This is the front or back edge of a shoe rack's shelf, and it spans from leg to leg. Measure from its mid-length.

The legs' inner faces are at ±344 mm. A threaded M5 insert goes into each end after finishing; its sleeve will be made to suit your bore, and its collar fills the last 1 mm before the leg. Two hollow cross bars meet the rail's inner side at ±328 mm, with ends shaped to your diameter. Their hollows have no other outlet while the shelf is joined, washed and baked.

With the shelf at its working load, the rail carries 12 N spread along it and 6 N at each bar, and may sag 3 mm. It must take double that without yielding, and 4.5 Nm at its ends when someone shoves the rack. It may weigh 100 g. Wet shoes lie on it. Yearly need: 180,000.

Sag settles the tube. In 10 x 0.5 mm mild steel, I is 169 mm4 and the rail sags about 1.6 mm; an 8 mm tube of the same wall would sag 3.3 mm. At double load the stress is 68 MPa, and the shove gives 134 MPa, both well below the 235 MPa yield. The rail weighs 80 g, where a 1 mm wall would bring it to about 150 g.

It is sawn square to 686 mm, which leaves 1 mm at each end for the collar. Lengths have to agree closely, or the legs bow when the screws are tightened.

The cross bars are welded on, so a 3 mm vent is drilled through the inner wall under each one. The vents sit at mid-height, where the shoes' weight stresses the wall least. Hot air and wash water leave through them and the open ends. The rail is powder coated with its shelf.

The model, in OpenSCAD:

```openscad
// Outer rail. From leg to leg; its vents face the cross bars, toward +Y.

$fn = 96;

LENGTH = 720;
LEG_D = 16;
LEG_X = (LENGTH - LEG_D) / 2;
RAIL_D = 10;
RAIL_WALL = 0.5;
CROSS_BAR_INSET = 24; // from the leg's axis
CROSS_BAR_X = LEG_X - CROSS_BAR_INSET;
VENT_D = 3; // under each welded tee
COLLAR_H = 1; // the insert's collar, between the leg's inner face and the rail's end
INSERT_X = LEG_X - LEG_D / 2;
OUTER_RAIL_L = 2 * (INSERT_X - COLLAR_H);

// A length of shelf tube, centred along X.
module shelf_tube(length) {
    rotate([0, 90, 0])
        linear_extrude(height = length, center = true)
            difference() {
                circle(d = RAIL_D);
                circle(r = RAIL_D / 2 - RAIL_WALL);
            }
}

module vents() {
    for (x = [-CROSS_BAR_X, CROSS_BAR_X])
        translate([x, 0, 0])
            rotate([-90, 0, 0])
                cylinder(d = VENT_D, h = RAIL_D);
}

difference() {
    shelf_tube(OUTER_RAIL_L);
    vents();
}
```
